An inkjet head that prints on walls needs a plate to hold it. Take the nozzles' centre as datum, seen from the operator's side.

- The head's flange, 56 x 84 mm, lies on the back. Its nose, 40 x 48 mm and 12 mm long, must reach at least 3 mm past the front.
- The flange has M3 screws 21 mm left and right at 36 mm up, and one on the centre line 36 mm down. It swings by up to 0.35 degrees about a 3 mm pin on the centre line, 36 mm up, against a cam whose M3 screw is 31.8 mm left and 30 mm down.
- An arm carries the plate from behind by M4 threads 46 mm right, at 22 mm down, 3 mm up and 28 mm up. Its edges are 36 and 61 mm right.
- A guard on the front takes M3 screws 11 mm left and right, 33 mm up and down.
- A folded hood slips over the top, bottom and left. Inside, it reaches 55.25 mm up and down and 41.25 mm left, and its bends have a radius of 1.5 mm. M3 screws hold it at the top and bottom, 12 mm left and right and 3.5 mm from the plate's back.

If the nose meets the wall, 200 N may act on it. Yearly need: 200.

The head's position decides the print, so the window and the head's threads are milled from 6061 in one set-up.

The plate is 102 x 110 mm and ends flush with the arm's far edge. At 8 mm thick it lets the nose stand out 4 mm. It also leaves room for M3 threads in the top and bottom edges, which hold the hood, with at least 2 mm of metal beside them. It is strong and stiff as well: 200 N on the nose, 36 mm from the arm, gives 200 x 36 / (110 x 8² / 6) = 6 MPa, and bends the plate by about 200 x 36³ / (3 x 69,000 x 110 x 8³ / 12) = 0.01 mm.

The window measures 41 x 49 mm, half a millimetre larger all round than the nose. A swing of 0.35 degrees moves the nose's lower end, 60 mm below the pin, by 0.37 mm, so it stays free. The pin's hole is reamed to 2.98 mm for a press fit.

The M4 screws to the arm are countersunk in the front, so that they don't stand proud toward the wall. The outer corners are rounded to 2 mm to lie in the hood's bends.

CAD program (build123d, mm):

```python
"""Head plate.

The part's origin is the middle of its front face, 10 mm right of the nozzles' centre; x points right, y up and z toward the operator.
The places below are the machine's: x to the right, y toward the wall, z up from the floor.
"""

from math import radians, tan
from build123d import *

RIGHT, WALL, UP = Vector(1, 0, 0), Vector(0, 1, 0), Vector(0, 0, 1)
HANGING = (Align.CENTER, Align.CENTER, Align.MAX)


def grid(dx, dy):
    """Four points at the corners of a dx by dy rectangle."""
    return [(x, y) for x in (-dx / 2, dx / 2) for y in (-dy / 2, dy / 2)]


PITCH = {3: 0.5, 4: 0.7, 5: 0.8, 6: 1, 8: 1.25}
CLEAR = {3: 3.4, 4: 4.5, 5: 5.5, 6: 6.6}
SINK = {3: 6.72, 4: 8.96}
CUTTER_R = 3.5
MAST_LEFT = 228
BLOCK_H = 28
LIFT_T = 6
LIFT_RIGHT = MAST_LEFT - BLOCK_H
LIFT_LEFT = LIFT_RIGHT - LIFT_T
GAP_BLOCK_H = 13
ARM_Y = 200
ARM_Z = 258
ARM_W = 100
ARM_L = 74
ARM_X = LIFT_LEFT - GAP_BLOCK_H
HEAD_X, HEAD_Z = 120, 292
HEAD_PLATE_W, HEAD_PLATE_H, HEAD_PLATE_T = 102, 110, 8
HEAD_PLATE_R = 2  # its corners lie in the hood's bends
HEAD_PLATE_Y = ARM_Y + ARM_W
HEAD_PLATE_HOLES = [(0, -25), (0, 0), (0, 25)]
NOSE_W = 40
NOSE_H = 48
PRINTHEAD_W = 56
PRINTHEAD_HOLES = [(-21, 36), (21, 36), (0, -36)]
NOSE_PLAY = 1  # the printhead swings on a pin, against a cam, until its rows are square to the scan
PIVOT = [(0, 36)]
PIVOT_SEAT = 2.98
CAM_D = 7.6
CAM_SCREW = [(-(PRINTHEAD_W + CAM_D) / 2, -30)]
SKID_HOLES = grid(22, 66)


def facing(point, normal, along=None):
    return Plane(origin=point, z_dir=normal, x_dir=along).location


def spread(seats, pattern, height=0):
    """The places of a hole pattern on one seat or several."""
    return [seat * Pos(x, y, height) for seat in (seats if isinstance(seats, list) else [seats]) for x, y in pattern]


HEAD_PLATE = facing((ARM_X - HEAD_PLATE_W / 2, HEAD_PLATE_Y + HEAD_PLATE_T, HEAD_Z), -WALL, RIGHT)
ARM_FRONT = facing((ARM_X - 15, HEAD_PLATE_Y, ARM_Z + ARM_L / 2), WALL, RIGHT)
PRINTHEAD = facing((HEAD_X, HEAD_PLATE_Y, HEAD_Z), -WALL, RIGHT)
SKID = facing((HEAD_X, HEAD_PLATE_Y + HEAD_PLATE_T, HEAD_Z), WALL, RIGHT)
HOOD_SCREWS = [facing((HEAD_X + x, HEAD_PLATE_Y + 3.5, HEAD_Z + way * HEAD_PLATE_H / 2), way * UP) for x in (-12, 12) for way in (-1, 1)]


def at(piece, places):
    """Places of the layout, as seen from a piece's own origin."""
    return Locations(*(piece.inverse() * place for place in (places if isinstance(places, list) else [places])))


def blind_hole(d, depth):
    """A drilled hole that ends in the drill's point."""
    point = d / 2 / tan(radians(59))
    add(Solid.revolve(Face(Wire.make_polygon([(0, 0, 0), (d / 2, 0, 0), (d / 2, 0, -depth), (0, 0, -depth - point)])), 360, Axis.Z), mode=Mode.SUBTRACT)


def blind_thread(size, depth):
    """A tapped hole, drilled three pitches deeper."""
    Cylinder(size / 2, depth, align=HANGING, mode=Mode.SUBTRACT)
    blind_hole(size - PITCH[size], depth + 3 * PITCH[size])


def sunk_hole(size, depth):
    CounterSinkHole(CLEAR[size] / 2, SINK[size] / 2, depth, counter_sink_angle=90)


with BuildPart() as plate:
    with BuildSketch():
        RectangleRounded(HEAD_PLATE_W, HEAD_PLATE_H, HEAD_PLATE_R)
    extrude(amount=HEAD_PLATE_T)
    with BuildSketch(Plane(HEAD_PLATE.inverse() * PRINTHEAD)):
        RectangleRounded(NOSE_W + NOSE_PLAY, NOSE_H + NOSE_PLAY, CUTTER_R)
    extrude(amount=-HEAD_PLATE_T, mode=Mode.SUBTRACT)
    with at(HEAD_PLATE, spread(PRINTHEAD, PRINTHEAD_HOLES + CAM_SCREW) + spread(SKID, SKID_HOLES)):
        Hole(1.5)
    with at(HEAD_PLATE, spread(PRINTHEAD, PIVOT)):
        Hole(PIVOT_SEAT / 2)
    with at(HEAD_PLATE, spread(ARM_FRONT, HEAD_PLATE_HOLES, HEAD_PLATE_T)):
        sunk_hole(4, HEAD_PLATE_T)
    with at(HEAD_PLATE, HOOD_SCREWS):
        blind_thread(3, 6)

result = plate.part
```
